A valve cabinet rides on the turning head of an overhead arm, so its weight counts. This piece forms its back, top and bottom, between two side plates and behind a 560 × 410 mm door. Measure from the middle of the back's lower edge. A valve panel stands on four M5 standoffs, 20 mm long, at ±238 mm across and 47 and 363 mm up. With valves and tubes it weighs 7 kg and stands 135 mm high.

Two brackets hold the back by M8 bolts at ±94 mm, 180 and 320 mm up. Hoses pass the back through 25 mm grommets at 0/299, 185/150, 185/226 and 185/288 mm. A filter drains downward at 115 mm across, 180 mm deep. M5 hinge screws enter the top at ±162 and ±198 mm, 171 mm deep. The door's hollow seal runs 9 to 19 mm inside its edge. Its latches, 64 mm up, have 44 mm cams. Sixty a year, indoors.

One folded sheet makes all three walls, so only the ends need welding. I use 1.5 mm 5052 aluminium, which folds at R 1.5 without cracking and welds well. Laser cutting and a press brake suit 60 a year.

The sheet is 557 mm wide, which leaves room for a 1.5 mm side plate at each end under the 560 mm door. The depth is 200 mm. Standoffs, panel and tubes take about 160 mm, and the rest is for the lips and latches.

Top and bottom end in lips 28 mm wide. They stiffen the front edges and give the seal a flat land. The latch cams reach down to 20 mm, so they catch 8 mm of the lower lip.

The back has the holes for brackets, standoffs and grommets. The top has four 6.4 mm holes for clinch nuts, since 1.5 mm sheet is too thin to tap for the hinges. A 14 mm hole in the bottom passes the drain.

The part in build123d (millimetres):

```python
"""Cabinet shell. Back, top and bottom with their lips; x across, y up, z into the cabinet."""

from build123d import *

UP, DOWN = (Align.CENTER, Align.CENTER, Align.MIN), (Align.CENTER, Align.CENTER, Align.MAX)
CUT = Mode.SUBTRACT


def square_of(pitch_x, pitch_y, x=0, y=0):
    return [(x + a * pitch_x / 2, y + b * pitch_y / 2) for a in (-1, 1) for b in (-1, 1)]


CLEAR = {3: 3.4, 4: 4.5, 5: 5.5, 6: 6.6, 8: 9, 10: 11, 12: 13.5}
CLINCH_HOLE = 6.4  # self-clinching nut M5
CAB_W, CAB_H, CAB_D, CAB_LIP, SHEET, SHEET_R = 560, 410, 200, 28, 1.5, 1.5
HINGE_Y = 180
HINGE_AT = (CAB_D + 1, CAB_H + 7)
HINGE_PITCH = 36
HINGE_BACK = 30
BRACKET_BOLT_Y = 94
BRACKET_BOLT_Z = (180, 320)
STANDOFFS = square_of(476, 316, 0, CAB_H / 2)
GROMMET_HOLE = 25
SUPPLY_HOLE, LIFT_HOLE, RETURN_HOLE, PILOT_HOLE = (0, 299), (185, 150), (185, 288), (185, 226)
DRAIN_X, DRAIN_HOLE = 180, 14
FILTER_AT = (115, 324)
Y = Vector(0, 1, 0)
Z = Vector(0, 0, 1)


def rounded(corners):
    """A sketch through (x, y, radius) corners."""
    with BuildSketch() as sketch:
        Polygon(*[c[:2] for c in corners], align=None)
        for x, y, radius in corners:
            if radius:
                fillet(sketch.vertices().sort_by_distance((x, y, 0))[0], radius)
    return sketch.sketch


def facing(points, out, x=None):
    return Locations(*[Plane(p, x_dir=x, z_dir=out) for p in points])


def folded(corners, t, r):
    """The section of a folded sheet. corners runs along its outside, turning left at each bend."""
    points = [Vector(*c) for c in corners]
    normals = [Z.cross(b - a).normalized() * t for a, b in zip(points, points[1:])]
    inside = [points[0] + normals[0], *[p + a + b for p, a, b in zip(points[1:], normals, normals[1:])], points[-1] + normals[-1]]
    bent = [0, *[1] * (len(points) - 2), 0]
    return rounded([(p.X, p.Y, k * (r + t)) for p, k in zip(points, bent)] + [(p.X, p.Y, k * r) for p, k in zip(inside, bent)][::-1])


BRACKET_BOLTS = [(side * BRACKET_BOLT_Y, z) for side in (-1, 1) for z in BRACKET_BOLT_Z]
HINGE_SCREW_Y = [side * HINGE_Y + k * HINGE_PITCH / 2 for side in (-1, 1) for k in (-1, 1)]
BACK_HOLES = [*[(*at, GROMMET_HOLE) for at in (SUPPLY_HOLE, LIFT_HOLE, RETURN_HOLE, PILOT_HOLE)], *[(*at, CLEAR[8]) for at in BRACKET_BOLTS], *[(*at, CLEAR[5]) for at in STANDOFFS]]

with BuildPart() as shell:
    section = folded([(CAB_LIP, CAB_D), (0, CAB_D), (0, 0), (CAB_H, 0), (CAB_H, CAB_D), (CAB_H - CAB_LIP, CAB_D)], SHEET, SHEET_R)
    extrude(Plane.YZ * section, amount=CAB_W / 2 - SHEET, both=True)
    for x, y, d in BACK_HOLES:
        with Locations((x, y)):
            Cylinder(d / 2, SHEET, align=UP, mode=CUT)
    with facing([(x, CAB_H, HINGE_AT[0] - HINGE_BACK) for x in HINGE_SCREW_Y], Y):
        Cylinder(CLINCH_HOLE / 2, SHEET, align=DOWN, mode=CUT)
    with facing([(FILTER_AT[0], 0, DRAIN_X)], -Y):
        Cylinder(DRAIN_HOLE / 2, SHEET, align=DOWN, mode=CUT)

result = shell.part
```
